- Clear window in the turning ring of a compass. The user turns ring and window to line a mark up with the dial's north arrow, and so holds a course.
- Datum: ring axis, z = 0 at the window's underside.
- Ring: bore radius 21.55. A rim above, at z = 1.4, leaves an opening of radius 20.8. A sprung bead below narrows to radius 21.05 at z = 0 and slopes back at 50° to the horizontal.
- The ring has a key at +y, 2 wide, reaching in to radius 21.05 over the full height.
- Dial, 6.2 below: arrow from radius 4.3 to 13.8; scales from 14.4 to 18.9, with marks down to 0.37 apart, which should be easier to read from above.
- A fixed cover lies 1.2 below. Its fill plug, 1.5 across at radius 18.7, stands 0.3 proud of it. Nothing may touch either.
- Finger force on the ring up to 8 N; −30 to +50 °C.
- 200,000 a year.

Clear, scratch-resistant enough for a pocket, and moulded with its optics in one shot: acrylic, from a polished tool.

The disc is 1.4 mm thick and of 21.45 radius, 0.1 less than the bore. Its lower edge is bevelled to the bead's own slope, so it snaps past the bead and then lies on it. A 2.1 mm notch takes the ring's key and makes the window turn with it.

The course line is a groove 0.5 wide and 0.2 deep, from radius 8.8 to the rim's edge at 20.8. It overlaps the arrow by 5 mm, enough to judge whether they line up. A shorter line at 45° to it starts at 14.8, clear of the arrow.

Under the long line a Ø7 lens bulges 0.6 mm downwards, which leaves 0.6 to the cover and, where the lens passes over the fill plug, 0.36 to that. Its radius of 10.5 mm gives a focal length of 21, so marks 6 mm away, which oil and plastic bring optically to about 4, look about a quarter larger.

The gate sits on a flat 0.5 deep, hidden behind the rim.

The part in CadQuery (millimetres):

```python
"""Window."""

from math import radians, tan
import cadquery as cq

BEAD_RAMP = 40
OPENING_R = 20.8
WINDOW_R = 21.45
WINDOW_T = 1.4
WINDOW_FLAT = 0.5
BARB = 0.4
KEY_W = 2
BEAD_RISE = 1 / tan(radians(BEAD_RAMP))  # the ring's bead slopes enough to strip off its mould's core
LINE_W, LINE_DEPTH, LONG_LINE_R, SHORT_LINE_R, LINE_ANGLE = 0.5, 0.2, 8.8, 14.8, 45
MAGNIFIER_R, MAGNIFIER_D, MAGNIFIER_H = 16.8, 7, 0.6


def lens_cap(d, sag):
    """A spherical cap that stands on z = 0."""
    return (
        cq.Workplane("XZ")
        .moveTo(0, sag)
        .radiusArc((d / 2, 0), (d * d / 4 + sag * sag) / (2 * sag))
        .lineTo(0, 0)
        .close()
        .revolve(360, (0, 0, 0), (0, 1, 0))
    )


window = (
    cq.Workplane("XZ")
    .polyline([(0, 0), (WINDOW_R - BARB, 0), (WINDOW_R, BARB * BEAD_RISE), (WINDOW_R, WINDOW_T), (0, WINDOW_T)])  # bevelled to lie on the bead
    .close()
    .revolve(360, (0, 0, 0), (0, 1, 0))
)

# notch for the bezel's key
window = window.cut(
    cq.Workplane("XY", origin=(0, WINDOW_R, 0))
    .rect(KEY_W + 0.1, 2 * BARB + 0.3)
    .extrude(WINDOW_T)
)

# flat under the bezel's rim, which keeps the gate's vestige off the seat
window = window.cut(
    cq.Workplane("XY", origin=(WINDOW_R, 0, 0))
    .rect(2 * WINDOW_FLAT, WINDOW_R)
    .extrude(WINDOW_T)
)

window = window.union(
    lens_cap(MAGNIFIER_D, MAGNIFIER_H)
    .rotate((0, 0, 0), (1, 0, 0), 180)
    .translate((0, -MAGNIFIER_R, 0))
)

for start, angle in ((LONG_LINE_R, -90), (SHORT_LINE_R, -90 - LINE_ANGLE)):
    window = window.cut(
        cq.Workplane("XY")
        .box(OPENING_R - start, LINE_W, LINE_DEPTH, centered=(False, True, False))
        .translate((start, 0, WINDOW_T - LINE_DEPTH))
        .rotate((0, 0, 0), (0, 0, 1), angle)
    )

result = window
```
